We need the part that holds a touch display and its bezel in an instrument's cover, from inside. Positions are from the middle of the screen; depths are from the cover's outer face.

- The cover is 4 mm thick, with an opening of 135.6 x 67.6 mm.
- The bezel's collar, 135 x 67 mm, passes through it and ends at depth 6. Its end has pilot holes for 2.2 mm tapping screws at ±63.7, ±24.
- The display, 119.6 x 55.6 mm, has its back at depth 4. A socket of 12 x 6 mm in the middle reaches depth 10 and needs its cable.
- Foam strips, 5 x 50 mm and 3 mm thick, are available to take up tolerances.

Users tap the glass with up to 5 N. Quantity: 300 a year.

One flat frame can hold both parts, because the display's back and the cover's inside lie at the same depth. The frame lands on the bezel's collar at depth 6, which leaves 2 mm over both. A 3 mm foam strip there is squeezed by a third, so it presses without exact tolerances.

The frame is 147 x 60 mm. At that width it covers a pair of strips on the cover, centred 70.8 mm out, and a second pair on the display, 56 mm out. The four 2.5 mm screw holes lie between the pairs. An opening of 104 x 40 mm leaves the socket and cable free and still backs the inner strips.

With no bends or threads, it is laser-cut from 2 mm aluminium 5052 and deburred. The 5 N taps are spread over the strips.

The part in FreeCAD (millimetres):

```python
"""Screen retainer."""

import FreeCAD as App
import Part
from FreeCAD import Vector

CLEAR = {2.2: 2.5, 2.5: 2.9, 3: 3.4, 4: 4.5}
wall = 4
spigot = (135, 67)
panel = (120, 56)
sheet_t = 2
retainer_z = -wall - 2
bezel_screws = [(x, y, retainer_z - sheet_t) for x in (-63.7, 63.7) for y in (-24, 24)]


def block(x, y, z, r):
    """A box between two limits on each axis, its upright edges rounded."""
    box = Part.makeBox(x[1] - x[0], y[1] - y[0], z[1] - z[0], Vector(x[0], y[0], z[0]))
    upright = [e for e in box.Edges if abs(e.Vertexes[0].Z - e.Vertexes[1].Z) > 1e-6]
    return box.makeFillet(r, upright)


def both(half):
    return -half, half


def slab(size, z, r, more=0):
    return block(both(size[0] / 2 + more), both(size[1] / 2 + more), z, r)


z = (retainer_z - sheet_t, retainer_z)
retainer = slab((spigot[0] + 12, panel[1] + 4), z, 3)
retainer = retainer.cut(slab(panel, z, 3, -8))
for p in bezel_screws:
    retainer = retainer.cut(Part.makeCylinder(CLEAR[2.2] / 2, sheet_t, Vector(*p)))

result = retainer
Part.show(result)
```
